A shelf at the nose of a robot vehicle carries the front laser scanner and the hatch over it. The scanner must stay level while the vehicle bumps over 10 mm sills.

Distances are from the vehicle's centre line (x), ahead of its middle (y) and above the floor (z):

- The shelf's top face lies at z = 110.
- An upright cross member ends at y = 210. Two ribs, 10 mm thick at x = ±115, support the shelf from below between y = 210 and 345.
- Scanner bracket: two M4 screws at x = ±40, y = 320. Scanner 0.5 kg.
- Hatch posts: two M4 threads at x = ±58, y = 315.
- On both sides, castor plates at the same height start at x = ±166 and swing 10 mm up and down.
- The nose skirt's inner face is at y = 372.

Yearly need: 100.

The load is small; threads and flatness decide. A 10 mm plate of S235 gives each M4 screw two and a half diameters of thread, so nobody has to hold a nut under the vehicle. It also stays flat when it is welded to the cross member and both ribs, which keeps the scanner level.

The plate is 320 mm wide. That leaves 6 mm to the swinging castor plates on each side, which pass it at the same height. It reaches to y = 355, which puts 35 mm of plate ahead of the bracket's screws and still clears the skirt by 17 mm. Its two front corners are cut off by 22 mm.

Two tabs at x = ±120, nearly over the ribs, enter slots in the cross member and set the height before welding. The outline is laser-cut, and the four threads are drilled and tapped in a jig.

The model, in build123d:

```python
"""Front bridge. Carries the front lidar and the hatch. y runs ahead from the vehicle's middle; only HATCH_SCREWS counts it toward the rear, and is turned round below."""

from functools import cache
from math import radians, tan
from types import SimpleNamespace
from build123d import *

PITCH = {2: 0.4, 2.5: 0.45, 3: 0.5, 4: 0.7, 5: 0.8, 6: 1, 8: 1.25, 10: 1.5, 16: 2}
HATCH_SCREWS = [(-58, -315), (58, -315)]
LIDAR_Y = 320
WEB_T = 10
PLATE_T = 10
CROSS_Y = 200
BRIDGE_Z = 100
BRIDGE_END = 355
TAB = 40
TAB_DEPTH = 8
BRIDGE_TAB_X = 150
FRONT_BRIDGE_X = 160
FRONT_TAB_X = 120
BRACKET_SCREWS = 80


def outline(corners, plane=Plane.XY):
    """A sketch through corners (x, y) or (x, y, size): a positive size rounds the corner, a negative one chamfers it."""
    with BuildSketch(plane) as sketch:
        Polygon(*[c[:2] for c in corners], align=None)
        for x, y, size in (c for c in corners if len(c) > 2):
            corner = sketch.vertices().sort_by_distance((x, y, 0))[0]
            fillet(corner, size) if size > 0 else chamfer(corner, -size)
    return sketch.sketch


def half_section(*corners):
    """Corners (radius, z) of a round piece, ready to revolve about z."""
    return outline(corners, Plane.XZ)


def mirrored(corners):
    """The corners on the other side of x = 0, in the order that carries the line on."""
    return [(-c[0], *c[1:]) for c in reversed(corners) if c[0]]


def turned_round(corners):
    return [(-c[0], -c[1], *c[2:]) for c in corners]


def block(x, y, z, radius=0, along=Axis.Z, mode=Mode.ADD):
    """A box between (from, to) on each axis, with its edges along one axis rounded."""
    with BuildPart(mode=Mode.PRIVATE) as box:
        with Locations(Pos(*(sum(span) / 2 for span in (x, y, z)))):
            Box(*(abs(b - a) for a, b in (x, y, z)))
        if radius:
            fillet(box.edges().filter_by(along), radius)
    add(box.part, mode=mode)


def about(size, middle=0):
    return middle - size / 2, middle + size / 2


@cache
def hole_shape(d, depth, tapped=False, point=False, sink=0):
    """What a drill, tap and countersink take out below z = 0."""
    core = (d - PITCH[d]) / 2 if tapped else d / 2
    floor = depth + 3 * PITCH[d] if tapped else depth
    mouth = [(0, 0.2), (sink / 2 + 0.2, 0.2), (d / 2, (d - sink) / 2)] if sink else [(0, 0), (d / 2, 0)]
    pilot = [(core, -depth), (core, -floor)] if tapped else []
    with BuildPart(mode=Mode.PRIVATE) as shape:
        revolve(half_section(*mouth, (d / 2, -depth), *pilot, (0, -floor - (core / tan(radians(59)) if tapped or point else 0))), Axis.Z)
    return shape.part


HOLE_TABLE = []  # the holes of what has been built, as its drawing lists them


def drilled(places, d, depth, sink=0, point=False, pitch=0):
    """Holes down each place's -z."""
    HOLE_TABLE.extend(SimpleNamespace(at=at, d=d, depth=depth, sink=sink, blind=point, pitch=pitch) for at in places)
    with Locations(*places):
        add(hole_shape(d, depth, bool(point and pitch), point, sink), mode=Mode.SUBTRACT)


def threaded(places, d, depth, pitch=None):
    """Threads right through."""
    drilled(places, d, depth, pitch=pitch or PITCH[d])


def grid(dx, dy, at=Location()):
    return [at * Pos(x, y) for x in sorted({-dx / 2, dx / 2}) for y in sorted({-dy / 2, dy / 2})]


def on_top(points, z):
    return [Pos(x, y, z) for x, y in points]


BRACKET_FEET = grid(BRACKET_SCREWS, 0, Pos(0, LIDAR_Y, BRIDGE_Z + PLATE_T))
BRIDGE_TABS, FRONT_TABS = (grid(2 * x, 0, Pos(0, CROSS_Y + WEB_T, BRIDGE_Z + PLATE_T / 2) * Rot(90, 0, 0)) for x in (BRIDGE_TAB_X, FRONT_TAB_X))


def tabs(places, z):
    """They place a plate in the next one, and are welded into its slots."""
    with Locations(*places):
        block(about(TAB), about(WEB_T), z)


half = [(FRONT_BRIDGE_X, CROSS_Y + WEB_T), (FRONT_BRIDGE_X, BRIDGE_END, -22)]
with BuildPart() as bridge:
    extrude(outline(half + mirrored(half), Plane.XY.offset(BRIDGE_Z)), PLATE_T)
    tabs(FRONT_TABS, (0, TAB_DEPTH))
    threaded(BRACKET_FEET + on_top(turned_round(HATCH_SCREWS), BRIDGE_Z + PLATE_T), 4, PLATE_T)

result = bridge.part
```
